Two truck seats are bolted to a lid that tips forward to uncover an equipment hatch. Datum: the hinge axis at mid-width; x rearward, z up.

- Bench top, on which the closed lid rests: z -8.
- Hatch to be covered: x 43 to 303, 300 either side.
- Seat feet: M8 bolts at x 43 and 363, 118 and 592 either side of the middle, into tapped straps 9.5 mm thick beneath the lid.
- Hinges: centred 660 either side, joined to the lid's front.
- Catch: a 10 mm bolt pointing forward at z 4, 740 to the left, its tip at x 408.
- A folded prop lies under the lid and crosses below a strap. There it stands 22 mm above the bench, and 24 at its pivot, outboard of the straps.
- Roof posts begin at x 442.
- Load: 1000 N on each seat; the lid is lifted by hand with both seats on it.
- 60 a year.

Somebody has to lift this with two seats on it, so it gets its stiffness from folds and not from thickness. It is a shallow tray turned upside down, laser-cut from 2.66 mm S235 and folded along the front and rear: 1570 wide, 410 deep and 35 high.

Both flanges stand on the bench and take the seat load straight down. The front one also gives the hinges an upright face to be welded to. The height leaves 32 mm under the sheet. The straps take 9.5 of that, and the folded prop passes below them with 0.8 mm to spare; its pivot has 8.

Eight 9 mm holes match the seat feet. The sheet is too thin to hold M8 threads, so it is only clamped between feet and straps.

One 11 mm hole in the rear flange takes the 10 mm catch bolt, and the millimetre of play lets it find its way in.

CAD program (CadQuery, mm):

```python
"""Seat lid. The program counts from the truck's origin, not from the hinge axis, which lies here at x -413, z 958."""

import cadquery as cq

SHEET = 2.66
BEND_R = 3.5
CLEAR = {3: 3.4, 4: 4.5, 5: 5.5, 6: 6.6, 8: 9, 10: 11, 12: 13.5, 14: 15.5, 16: 17.5}
SIDES = (-1, 1)
SEAT_BOX_Z = 950
LID_X = (-405, 5)
LID_Y = 785
LID_Z = 985
SEAT_Y = 355
SEAT_FEET_X = (-370, -50)
SEAT_FEET_Y = 237
CATCH_Y = -740

LID_WIDTH = LID_X[1] - LID_X[0]
LID_HEIGHT = LID_Z - SEAT_BOX_Z
SEAT_RAILS = [s * SEAT_Y + t * SEAT_FEET_Y for s in SIDES for t in SIDES]
CATCH_Z = SEAT_BOX_Z + 12

inside = (
    cq.Workplane("XY", origin=(LID_X[0] + SHEET, 0, SEAT_BOX_Z))
    .box(LID_WIDTH - 2 * SHEET, 2 * LID_Y, LID_HEIGHT - SHEET, centered=(False, True, False))
    .edges("|Y and >Z")
    .fillet(BEND_R)
)

lid = (
    cq.Workplane("XY", origin=(LID_X[0], 0, SEAT_BOX_Z))
    .box(LID_WIDTH, 2 * LID_Y, LID_HEIGHT, centered=(False, True, False))
    .edges("|Y and >Z")
    .fillet(BEND_R + SHEET)
    .cut(inside)
)
lid = (
    lid.faces(">Z")
    .workplane(origin=(0, 0, 0))
    .pushPoints([(x, y) for x in SEAT_FEET_X for y in SEAT_RAILS])
    .hole(CLEAR[8])
)
lid = (
    lid.faces(">X")
    .workplane(origin=(0, 0, 0))
    .pushPoints([(CATCH_Y, CATCH_Z + 0.3)])
    .hole(11, 10)  # for the catch
)

result = lid
```
